This is the folding arm of a small quadcopter, from its hinge to the housing of its rotor drive. Heights are from the underside of the hinge end, distances from the hinge axis. The arm turns 120° on a hollow post 14.8 mm across, in a room 9.25 high. Above 6.1 the post is cut away, so that a lug 4.4 wide can swing in it and stop at both ends. On the body, a sprung blade faces the axis from 8.4 away, 3 to 10.3 to one side, and can give 0.8; it must hold the arm open and folded. The rotor's axis is at 40, in two bushes 4 across and 2 long, with outer faces at 7.1 and 20.1. The motor, 8.5 × 20, stands at 30.55 with its top at 19.1, and needs cooling air. The rotor lifts 0.85 N. Four leads run to the hinge, two from the motor and two from a light board, which lies under the pod with its top at 2.2, on a 1.4 screw at 47. A cover closes neck and pod from below, up to 2.2; it is held by a 1.7 screw at 16 and by two pegs 1.6 across, at 40 and 12.2 to either side. A cap with air windows covers the pod from 17.6 up, on a 1.4 screw at 51.1. The same arm serves left and right; 400,000 a year.

One arm for both hands means symmetry about its centreline, cams included. It is moulded in ABS as a shell open below, so that motor, leads and lower bush go in from there and the mould needs no slides.

The lift makes 0.85 N × 40 mm = 34 N·mm at the hinge, about 1 MPa in a neck 14 wide with 1.3 walls, so knocks matter more than flight. The neck widens to 22 at the pod.

The hinge end is a ring with a dog 4.4 wide inside as the stop. Cams outside reach a radius of 9.7. At the blade's edge, 3 off the centreline, that is √(9.7² − 3²) − 8.4 = 0.8 of bending. One cam holds the arm open, and two others click when it is folded to the left or right.

The motor sits in a tapered tube on three crush ribs, 10 long, which take up its tolerance. Two vents in the deck and openings in the tube's flanks let air past the can.

The part in build123d (millimetres):

```python
"""Arm. The hinge axis is z, and u runs from it along +x to the pod. The underside of the hinge end lies at z = 45.9, not at 0."""

import math
from build123d import *

WALL, THIN, RIB, DRAFT = 1.1, 1.0, 0.48, 0.75  # shells, small mouldings, half a rib, degrees
ARM_LENGTH = 40
PILOT = 1.35
BOSS = 3.6
SMALL_PILOT = 1.1
SMALL_BOSS = 3.2
PILOT_DEPTH = 4.8
PRESS, BUSH_PRESS, CRUSH = 0.04, 0.06, 0.2
SEAM = 52
ARM_UNDER, ARM_RIM, ARM_TOP, ARM_HALF, BARREL_R, NECK_R = 45.9, 48.1, 55, 7, 8.8, 4
POST_D = 14.8
HINGE_PLAY = 0.2
DOG_U, DOG_HALF = 5.3, 2.2  # the stop dog inside the ring
NECK_WALL, FLARE, FLARE_R = 1.3, (22, 31.5, 11), 25  # the neck widens into the pod: from u, to u, half width; its blend
CAM_R, CAM_H = 9.7, 1.6  # cams on the ring
CAMS = [(155.6, 170.7, 189.3, 204.4), (84, 89.5, 92, 112), (248, 268, 270.5, 276)]  # foot, crest, crest, foot: the open catch, and the folded click for either hand
POD_R, BAND_TOP, POD_DECK, SPIGOT_R = 14.4, 63.5, 66, 13.05
CAP_SCREW_R = 11.1
CAP_SEAT = 68
EAR_R = 12.4
PEG_D, PEG_R, PEG_TOP, PEG_BOSS = 1.6, 12.2, 51.5, 3.8
PEG_RIBS, PEG_RIB_W, PEG_CRUSH, PEG_FLOOR = 4, 0.2, 0.1, PEG_TOP + 0.3  # crush ribs in each peg's socket
COVER_SCREW_U = 16
COVER_SEAT = 47.5
LIGHT_SCREW_R = 7
LIGHT_Z = ARM_RIM
LIGHT_KEY = 10
LEAD_NOTCH = 1.7
MODULE = 0.3
PINION_TEETH = 10
GEAR_TEETH = 53
CENTRES = MODULE * (PINION_TEETH + GEAR_TEETH) / 2
MOTOR_D = 8.5
MOTOR_GRIP = 10
MOTOR_TUBE = 10.7
MOTOR_U, MOTOR_Z, MOTOR_RIBS = ARM_LENGTH - CENTRES, POD_DECK - THIN, (0, 130, -130)
DECK_VENT = (7.6, 11.4, 5)
TUBE_VENT = (-0.6, 3.2)
BUSH_D = 4
BUSH_L = 2
TUBE_BORE = 3
TUBE_END = 53


def sin(angle):
    return math.sin(math.radians(angle))


def cos(angle):
    return math.cos(math.radians(angle))


def polar(radius, angle):
    return radius * cos(angle), radius * sin(angle)


def lean(height, draft=DRAFT):
    return abs(height) * math.tan(math.radians(draft))


def inset(points, by):
    """A polygon with each side moved inward."""
    pairs = list(zip(points, points[1:] + points[:1]))
    turn = math.copysign(1, sum(a[0] * b[1] - a[1] * b[0] for a, b in pairs))
    normals = [Vector(a[1] - b[1], b[0] - a[0]).normalized() * turn for a, b in pairs]
    moved = [Vector(p) + (m + n) * (by / (1 + m.dot(n))) for p, m, n in zip(points, normals[-1:] + normals, normals)]
    return [(p.X, p.Y) for p in moved]


def flat(points, z):
    with BuildSketch(Plane.XY.offset(z)) as sketch:
        with BuildLine():
            Polyline(points, close=True)
        make_face()
    return sketch.sketch


def prism(points, root, tip, draft=DRAFT):
    """A drafted extrusion that has the given outline at its tip, and grows toward its root."""
    with BuildPart() as body:
        loft([flat(inset(points, -lean(tip - root, draft)), root), flat(points, tip)], ruled=True)
    return body.part


def slab(x0, x1, y0, y1, root, tip, draft=DRAFT):
    return prism([(x0, y0), (x1, y0), (x1, y1), (x0, y1)], root, tip, draft)


def post(d, root, tip, draft=DRAFT):
    """A boss or a core pin: d across at its tip, and thicker toward its root."""
    radii = (d / 2 + lean(tip - root, draft), d / 2)
    with BuildPart() as body:
        with Locations((0, 0, (root + tip) / 2)):
            if draft:
                Cone(*(radii if tip > root else radii[::-1]), abs(tip - root))
            else:
                Cylinder(d / 2, abs(tip - root))
    return body.part


def bore(d, z0, z1):
    return post(d, z0, z1, 0)


def mouth(d, z, way, edge=0.25):
    """The lead-in of a hole that opens at z, upward for way 1."""
    return post(d - 0.2, z + way * 0.1, z - way * (edge + 0.1), 45)


def pilot(z, way, d=PILOT, depth=PILOT_DEPTH, draft=0):
    """A blind hole that is d across at half its depth."""
    with BuildPart() as hole:
        add(post(d - lean(depth, draft), z, z - way * depth, draft))
        add(mouth(d, z, way, 0.15))
    return hole.part


def neck_plan(by):
    half = [(0, ARM_HALF), (FLARE[0], ARM_HALF), FLARE[1:], (ARM_LENGTH, FLARE[2])]
    return inset(half + [(u, -v) for u, v in half[::-1]], by)


def arm_plan(z, barrel, neck):
    """Barrel and neck, each drawn in by so much."""
    with BuildSketch(Plane.XY.offset(z)) as plan:
        Circle(BARREL_R - barrel)
        with BuildLine():
            Polyline(neck_plan(neck), close=True)
        make_face()
        fillet(plan.vertices().filter_by_position(Axis.X, 1, BARREL_R), NECK_R + neck)
        fillet(plan.vertices().filter_by_position(Axis.X, FLARE[0] - 1, FLARE[0] + 1), FLARE_R + neck)
    return plan.sketch


def arm_form(wall=0.0):
    """The arm as one solid; with a wall, the room in it."""
    under = ARM_UNDER - bool(wall)
    band, neck, tuck = POD_R - lean(BAND_TOP - ARM_RIM) - wall, wall * NECK_WALL / THIN, lean(ARM_TOP - under, 1)
    with BuildPart() as form:
        loft([arm_plan(under, wall, neck), arm_plan(ARM_TOP - neck, wall + tuck, neck + tuck)], ruled=True)
        if not wall:
            fillet(form.faces().sort_by(Axis.Z)[-1].edges(), 0.6)
        with Locations((ARM_LENGTH, 0)):
            add(post(2 * band, under, BAND_TOP - wall))
            add(post(2 * (SPIGOT_R - wall), BAND_TOP - wall, POD_DECK - wall))
    return form.part


def arm_fittings():
    """Tubes, bosses and ribs that hang from the roof."""
    with BuildPart() as fittings:
        add(post(2 * BARREL_R - 0.3, ARM_TOP, ARM_UNDER))  # closes the ring across the neck
        with Locations((MOTOR_U, 0)):
            add(post(MOTOR_TUBE, POD_DECK, ARM_TOP - THIN))
        with Locations((COVER_SCREW_U, 0)):
            add(post(BOSS, ARM_TOP, COVER_SEAT + THIN))
        add(slab(BARREL_R - 1, MOTOR_U - MOTOR_D / 2 - 1.2, -RIB, RIB, ARM_TOP, SEAM + 0.3))  # stiffens the neck
        with Locations((ARM_LENGTH, 0)):
            add(post(BUSH_D + 2 * THIN, POD_DECK, TUBE_END))
            add(slab(MOTOR_D / 2 - CENTRES, -BUSH_D / 2, -RIB, RIB, POD_DECK, ARM_TOP))
            add(slab(LIGHT_SCREW_R, POD_R, -RIB, RIB, POD_DECK, LIGHT_Z))
            with Locations((LIGHT_SCREW_R, 0)):
                add(post(SMALL_BOSS, POD_DECK, LIGHT_Z))
            with Locations((CAP_SCREW_R, 0)):
                add(post(SMALL_BOSS, POD_DECK, CAP_SEAT - PILOT_DEPTH - 2 * THIN))
            for way in (1, -1):  # sockets for the cover's pegs
                add(slab(-PEG_BOSS / 2, PEG_BOSS / 2, way * (PEG_R - PEG_BOSS / 2), way * POD_R, POD_DECK, ARM_RIM))
        add(arm_form(THIN / 2), mode=Mode.INTERSECT)
    return fittings.part


def cam_plan(foot_r, crest_r, angles):
    """A lobe on a round hub, between four angles: foot, crest, crest, foot."""
    first, start, end, last = angles
    with BuildSketch() as plan:
        with BuildLine():
            Polyline(polar(crest_r, start), polar(foot_r, first), (0, 0), polar(foot_r, last), polar(crest_r, end))
            ThreePointArc(polar(crest_r, start), polar(crest_r, (start + end) / 2), polar(crest_r, end))
        make_face()
    return plan.sketch


def motor_vents():
    """The rotor's wash comes through the cap's inner windows and the deck, and runs down both flanks of the can."""
    with BuildPart() as vents:
        with Locations(*[Location((ARM_LENGTH, 0, 0), angle) for angle in (135, -135)]):
            add(slab(*DECK_VENT[:2], -DECK_VENT[2] / 2, DECK_VENT[2] / 2, MOTOR_Z, POD_DECK, 0))
        half = MOTOR_TUBE / 2 + 0.25
        add(slab(MOTOR_U + TUBE_VENT[0], MOTOR_U + TUBE_VENT[1], -half, half, SEAM, MOTOR_Z))
    return vents.part


with BuildPart() as arm:
    add(arm_form())
    with Locations((MOTOR_U, 0)):  # the motor's tube bulges through the pod's wall
        add(post(MOTOR_TUBE, ARM_TOP - THIN / 2, POD_DECK))
    with BuildSketch(Plane.XY.offset(ARM_UNDER)):
        add([cam_plan(BARREL_R - 0.05, CAM_R, angles) for angles in CAMS])
    extrude(amount=CAM_H)
    add(arm_form(THIN), mode=Mode.SUBTRACT)
    add(arm_fittings())
    with BuildSketch(Plane.XY.offset(ARM_UNDER - 1)):  # the cover takes the lowest part of neck and pod
        Rectangle(2 * ARM_LENGTH, 4 * POD_R, align=(Align.MIN, Align.CENTER))
        Circle(CAM_R + 0.1, mode=Mode.SUBTRACT)
    extrude(amount=ARM_RIM - ARM_UNDER + 1, mode=Mode.SUBTRACT)
    with Locations((ARM_LENGTH, 0)):
        add(slab(LIGHT_KEY, EAR_R, -THIN / 2, THIN / 2, LIGHT_Z, ARM_UNDER + WALL + 0.1, 0))  # keys the light board
        with Locations((CAP_SCREW_R, 0)):
            add(post(SMALL_BOSS, POD_DECK - THIN / 2, CAP_SEAT - THIN))
    add(post(POST_D + HINGE_PLAY, ARM_UNDER - 1, ARM_TOP + 1, 0.55), mode=Mode.SUBTRACT)
    add(mouth(POST_D + HINGE_PLAY + 0.2, ARM_UNDER, -1), mode=Mode.SUBTRACT)
    add(slab(DOG_U, POST_D / 2 + 0.4, -DOG_HALF, DOG_HALF, ARM_TOP, SEAM + 0.3, 0))
    add(slab(DOG_U, BARREL_R + 2, -LEAD_NOTCH / 2, LEAD_NOTCH / 2, ARM_UNDER - 1, SEAM), mode=Mode.SUBTRACT)
    with Locations((COVER_SCREW_U, 0)):
        add(pilot(COVER_SEAT + THIN, -1, draft=DRAFT), mode=Mode.SUBTRACT)
    with Locations((MOTOR_U, 0)):  # a tapered seat with crush ribs
        add(post(MOTOR_D - 2 * PRESS, ARM_UNDER, MOTOR_Z, 0.9), mode=Mode.SUBTRACT)
        with Locations(*[Rot(0, 0, angle) for angle in MOTOR_RIBS]):
            add(slab((MOTOR_D - CRUSH) / 2, MOTOR_D / 2 + 0.5, -0.25, 0.25, MOTOR_Z, MOTOR_Z - MOTOR_GRIP, 0))
        add(bore(4.4, MOTOR_Z, POD_DECK), mode=Mode.SUBTRACT)  # the pinion passes
    add(motor_vents(), mode=Mode.SUBTRACT)
    with Locations((ARM_LENGTH, 0)):
        add(post(TUBE_BORE, TUBE_END, POD_DECK), mode=Mode.SUBTRACT)
        for z, way in ((TUBE_END, -1), (POD_DECK, 1)):
            add(bore(BUSH_D - BUSH_PRESS, z, z - way * BUSH_L), mode=Mode.SUBTRACT)
            add(mouth(BUSH_D - BUSH_PRESS, z, way, 0.15), mode=Mode.SUBTRACT)
        with Locations((LIGHT_SCREW_R, 0)):
            add(pilot(LIGHT_Z, -1, SMALL_PILOT, PILOT_DEPTH + 0.2, DRAFT), mode=Mode.SUBTRACT)
        with Locations((CAP_SCREW_R, 0)):
            add(pilot(CAP_SEAT - THIN, 1, SMALL_PILOT, draft=DRAFT), mode=Mode.SUBTRACT)
        with Locations((0, PEG_R), (0, -PEG_R)):
            add(pilot(ARM_RIM, -1, PEG_D + HINGE_PLAY, PEG_FLOOR - ARM_RIM), mode=Mode.SUBTRACT)
            with PolarLocations(0, PEG_RIBS, 45):  # they stand in the boss's thick corners, grip the peg, and hold the cover's far end shut
                add(slab(PEG_D / 4, PEG_D / 2 + 0.3, -PEG_RIB_W / 2, PEG_RIB_W / 2, PEG_FLOOR, ARM_RIM + 0.3))
            add(bore(PEG_D - PEG_CRUSH, ARM_RIM, PEG_FLOOR), mode=Mode.SUBTRACT)
            add(post(PILOT - 0.1, PEG_FLOOR, BAND_TOP - 2.5, 0.55), mode=Mode.SUBTRACT)  # cores the socket

result = arm.part
```
